At the shoulder of a desktop robot arm, this piece passes the motor's torque to a fixed yoke leg. The finished upper arm is lowered between the yoke's legs, so nothing can enter the leg sideways.

Datum: the motor's output face.

- Output: 34 mm across, six M3 threads on a 27 mm circle, and two 4 mm dowels standing 3 mm proud on a 24 mm circle, 30° from the first thread.
- Yoke leg: inner face at 4.5 mm, clamped by screws into the output. It has a vertical slot, 7 mm wide and 1.3 deep, open at the top. The slot runs midway between neighbouring screws, to 14.5 mm below the axis, and then curves out at a radius of 20 mm.
- The leg has a 14 mm centre hole, the output none. A 14 mm pin through the leg into this piece holds the arm in place while the screws are tightened.
- The piece turns inside a 36 mm bore.
- Torque: 27 N m peak, both ways.
- 300 a year.

Lowering the arm rules out dowels on the yoke side, so the spacer has dowel holes for the motor and a tongue for the slot.

It is a 34 mm aluminium disc, 4.5 mm thick, turned from bar. The tongue is 6.9 mm wide and 1.1 mm high: it slides with 0.1 mm of play and never touches the slot's floor, so the faces clamp properly. Its ends are bevelled at 45°, to clear the curve at the bottom of the slot. Tongue and holes are milled in one set-up, which keeps them in line.

The centre hole splits the tongue into two flanks about 9 mm long, centred 10.7 mm out. At 27 N m each takes 1.26 kN, or about 130 MPa if the screws' friction gave nothing. 5052-H32 yields near 190 MPa, so that is enough but not generous.

CAD program (build123d, mm):

```python
"""Shoulder spacer. Dowelled to the motor's output; its tongue slides down the slot in the yoke, where no dowel could enter."""

import math
from build123d import *

M3_CLEAR = 3.4
DOWEL_SLIP = 4.02
EDGE = 0.4  # lead-in and edge chamfer
OUTPUT_PCD = 27
DOWEL_PCD, DOWEL_CLOCK = 24, 30
OUTPUT_D = 34
CENTRE_HOLE = 14
FRONT_SPACER = 4.5
KEY_WIDTH, KEY_HEIGHT, KEY_PLAY = 7, 1.1, 0.1  # tongue of the shoulder spacer


def polar(diameter, count, start=0):
    """Points evenly spaced on a circle."""
    angles = [math.radians(start + 360 * k / count) for k in range(count)]
    return [(diameter / 2 * math.cos(a), diameter / 2 * math.sin(a)) for a in angles]


def rounded(corners):
    """A face from corners (x, y) or (x, y, radius)."""
    with BuildSketch() as face:
        Polygon(*[corner[:2] for corner in corners], align=None)
        for x, y, *radius in corners:
            if radius:
                fillet(face.vertices().sort_by_distance((x, y, 0))[0], radius[0])
    return face.sketch


def disc(diameter, start, end, at=((0, 0),), plane=Plane.XY, mode=Mode.ADD):
    with Locations(*[plane.offset((start + end) / 2) * Pos(*point) for point in at]):
        Cylinder(diameter / 2, abs(end - start), mode=mode)


def bore(diameter, start, end, at=((0, 0),), plane=Plane.XY):
    disc(diameter, start, end, at, plane, Mode.SUBTRACT)


def block(x, y, z, mode=Mode.ADD):
    """A box between pairs of coordinates."""
    with Locations(tuple(sum(span) / 2 for span in (x, y, z))):
        Box(*(abs(b - a) for a, b in (x, y, z)), mode=mode)


def turned(profile):
    """Revolves (diameter, z) corners about Z."""
    revolve(Plane.XZ * rounded([(d / 2, z) for d, z in profile]), Axis.Z)


OUTPUT_HOLES = polar(OUTPUT_PCD, 6)
DOWEL_HOLES = polar(DOWEL_PCD, 2, DOWEL_CLOCK)
KEY_HALF = (KEY_WIDTH - KEY_PLAY) / 2


def shoulder_spacer_profile():
    top = FRONT_SPACER + KEY_HEIGHT
    return [(CENTRE_HOLE + 2 * EDGE, 0), (OUTPUT_D - 2 * EDGE, 0), (OUTPUT_D, EDGE), (OUTPUT_D, FRONT_SPACER - EDGE),
            (OUTPUT_D - 2 * (KEY_HEIGHT + EDGE), top), (CENTRE_HOLE + 2 * EDGE, top), (CENTRE_HOLE, top - EDGE), (CENTRE_HOLE, EDGE)]


with BuildPart() as spacer:
    turned(shoulder_spacer_profile())
    for way in (1, -1):
        block((way * KEY_HALF, way * OUTPUT_D), (-OUTPUT_D, OUTPUT_D), (FRONT_SPACER, FRONT_SPACER + KEY_HEIGHT), Mode.SUBTRACT)
    bore(M3_CLEAR, 0, FRONT_SPACER, OUTPUT_HOLES)
    bore(DOWEL_SLIP, 0, FRONT_SPACER, DOWEL_HOLES)

result = spacer.part
```
